- Weatherproof cover of a post insulator for 40.5 kV. It keeps water off a glass-epoxy rod and gives the surface a long enough path against leakage current.
- Datum: the insulator's foot face. The head face is 548 mm from it.
- The rod is 36 mm round. At each end it sits in a steel neck, 44 mm outside, whose mouth is 50 mm from the face. Water must not get in at these mouths.
- Creepage: 31 mm per kV, so at least 1,256 mm from steel to steel.
- At the foot, M10 × 35 bolts are brought in sideways over the flange. Up to 52 mm from that face, stay within 28 mm of the axis.
- Rain, sun and coastal salt for decades, without cleaning.
- 6,000 a year.

Creepage decides the shape, because a plain cover is far shorter than the 1,256 mm asked. Thirteen sheds stand 32.5 mm apart, seven of 128 mm and six of 100 mm in turn. A large shed adds about 87 mm and a small one 59 mm. With 336 mm for trunk and ends, that makes about 1,300 mm. Thirteen small sheds would give only 1,103 mm. Thirteen large ones would give more than is needed, and their rims would stand 30 mm apart instead of 62 mm, easier for running water to bridge.

Silicone is injected round the rod with its end fittings already in place, so there is no joint along the rod. The trunk is 43 mm across, which leaves 3.5 mm over the rod. At each end a 50 mm collar laps 15 mm over the steel neck and seals its mouth.

The sheds taper to 2.6 mm at the rim, so that they leave a mould split along the axis.

The model, in CadQuery:

```python
"""Housing."""

import math

import cadquery as cq

POST_L, NECK_D, NECK_H = 548, 44, 50
ROD_D = 36
TRUNK_D, COLLAR_D, COLLAR_FROM, COLLAR_TO = 43, 50, 35, 54
SHEDS, SHED_D, SHED_PITCH, SHED_TIP, SHED_UNDER, SHED_OVER = 13, (128, 100), 32.5, 2.6, 2.5, 6
SHED_HUB_D, SHED_HUB_H = 47, 3


def outline(*corners):
    """A closed outline on XZ through corners (x, y) or (x, y, radius), the first one sharp."""
    points = [cq.Vector(*c[:2]) for c in corners]
    sketch = cq.Workplane("XZ").moveTo(*corners[0][:2])
    for i in range(1, len(corners)):
        corner = points[i]
        if not corners[i][2:]:
            sketch = sketch.lineTo(corner.x, corner.y)
            continue
        radius = corners[i][2]
        back = (points[i - 1] - corner).normalized()
        ahead = (points[(i + 1) % len(points)] - corner).normalized()
        half = back.getAngle(ahead) / 2
        start = corner + back * (radius / math.tan(half))
        middle = corner + (back + ahead).normalized() * (radius / math.sin(half) - radius)
        end = corner + ahead * (radius / math.tan(half))
        sketch = sketch.lineTo(start.x, start.y).threePointArc((middle.x, middle.y), (end.x, end.y))
    return sketch.close()


trunk, hub, first = TRUNK_D / 2, SHED_HUB_D / 2, (POST_L - (SHEDS - 1) * SHED_PITCH) / 2
end = [(ROD_D / 2, NECK_H), (NECK_D / 2, NECK_H), (NECK_D / 2, COLLAR_FROM), (COLLAR_D / 2, COLLAR_FROM, 1.5), (COLLAR_D / 2, COLLAR_TO - 2, 3), (trunk, COLLAR_TO + 3, 3)]
sheds = []
for i in range(SHEDS):
    r, z = SHED_D[i % 2] / 2, first + i * SHED_PITCH
    step = z - SHED_UNDER - SHED_HUB_H
    sheds += [(trunk, step, 0.8), (hub, step, 0.8), (hub, z - SHED_UNDER, 1.5), (r, z - SHED_TIP / 2, 1.2), (r, z + SHED_TIP / 2, 1.2), (trunk, z + SHED_OVER, 4)]

housing = outline(*end, *sheds, *[(r, POST_L - z, *rest) for r, z, *rest in end[::-1]]).revolve(360, (0, 0, 0), (0, 1, 0))

result = housing
```
